A finger needs something to push on a power switch that is buried in the underside of a robot. That's this part.

Take the cover's outer face as zero and measure inward. The cover is 2 mm thick. The chassis floor runs from 4 to 6 mm. Both have a slot 8.2 mm long in the direction of travel and 5.7 mm wide. Round its slot, the cover's outer face slopes down into a dish 2.5 mm wide and 1 mm deep, which lets a fingertip in. The switch's lever, 2 mm along the travel by 1.5 mm across, has its tip at 4.0 mm and grows from the switch's body at 8.0 mm. It slides 2 mm, 1 mm each side of the slots' middle.

The part must not stand proud of the cover, fall out or rattle far. A hard push inward must not load the lever along its length. It is dropped in by hand before the cover goes on. 3,000 a year.

The gap between cover and chassis can hold the part, so it needs no fastening. A flange 12 x 8.4 mm and 1.4 mm thick lies in that 2 mm gap. At either end of the travel it still overlaps the slot by 0.9 mm, so it can't drop through.

Outward, a 5 x 4.5 mm knob ends 0.3 mm under the cover's face. Inward, a sleeve 3.6 mm high passes the chassis's slot and takes 3.2 mm of the lever in a socket with 0.1 mm play on each side of the lever's tip.

The socket's floor stays 0.8 mm from the lever's tip. Pushed in, the flange meets the chassis after 0.4 mm, so a hard thumb loads the chassis and not the switch.

White ABS, injection moulded: the mould parts under the flange, and knob and sleeve taper away from it by 1 degree. Upright, the socket's walls, 4 mm deep, would grip their core. So they lean half a degree, widening toward the mouth; that adds less than 0.04 mm of play on each side there.

The model, in FreeCAD:

```python
"""Switch cap. A loose fit on the lever, and captive between cover and chassis; z = 0 is the face that looks at the cover."""

import math

import FreeCAD as App
import Part
from FreeCAD import Vector

SKIRT_FLANGE_Z = 12
WALL = 2
DRAFT = 1
LEAD_IN = 0.4
PLAY = 0.2
PORT_Z = 22.5
SWITCH_SIZE = (8.6, 4.4, 4.5)
SWITCH_LEVER = (2, 1.5, 4)
CAP_FLANGE = (12, 8.4, 1.4)
CAP_KNOB = (5, 4.5)
CAP_SLEEVE_H = 3.6
CAP_SUNK, CAP_TIP_GAP = 0.3, 0.8  # under the cover's face, and over the lever's tip: pushed in, the flange meets the chassis first


def rectangle(length, width, z):
    x, y = length / 2, width / 2
    return Part.makePolygon([Vector(-x, -y, z), Vector(x, -y, z), Vector(x, y, z), Vector(-x, y, z), Vector(-x, -y, z)])


def rounded_rectangle(length, width, radius, z):
    x, y = length / 2 - radius, width / 2 - radius
    centres = [(x, y), (-x, y), (-x, -y), (x, -y)]
    arcs = [
        Part.makeCircle(radius, Vector(cx, cy, z), Vector(0, 0, 1), 90 * i, 90 * (i + 1))
        for i, (cx, cy) in enumerate(centres)
    ]
    edges = []
    for arc, following in zip(arcs, arcs[1:] + arcs[:1]):
        edges += [arc, Part.makeLine(arc.Vertexes[-1].Point, following.Vertexes[0].Point)]
    return Part.Wire(edges)


lever_end = PORT_Z - SWITCH_SIZE[2] - SWITCH_LEVER[2] - SKIRT_FLANGE_Z - PLAY
knob_end = CAP_SUNK - WALL - PLAY

cap = Part.Face(rounded_rectangle(*CAP_FLANGE[:2], 1.5, 0)).extrude(Vector(0, 0, CAP_FLANGE[2]))
for end, root in ((knob_end, 0), (CAP_FLANGE[2] + CAP_SLEEVE_H, CAP_FLANGE[2])):  # knob and sleeve
    spread = abs(root - end) * math.tan(math.radians(DRAFT))
    tip = rounded_rectangle(*CAP_KNOB, 0.8, end)
    base = rounded_rectangle(*(size + 2 * spread for size in CAP_KNOB), 0.8 + spread, root)
    cap = cap.fuse(Part.makeLoft([tip, base], True, True))
cap = cap.removeSplitter()
cap = cap.makeChamfer(LEAD_IN / 2, [e for e in cap.Edges if e.CenterOfMass.z < knob_end + 0.01])

for floor, lean in ((lever_end - CAP_TIP_GAP, DRAFT / 2), (CAP_FLANGE[2] + CAP_SLEEVE_H - 0.3, 45)):  # the lever's socket, which widens toward its mouth to let go of the core, and its lead-in
    height = 2 * CAP_SLEEVE_H
    spread = height * math.tan(math.radians(lean))
    bottom = rectangle(*(size + PLAY for size in SWITCH_LEVER[:2]), floor)
    top = rectangle(*(size + PLAY + 2 * spread for size in SWITCH_LEVER[:2]), floor + height)
    cap = cap.cut(Part.makeLoft([bottom, top], True, True))

result = cap
Part.show(result)
```
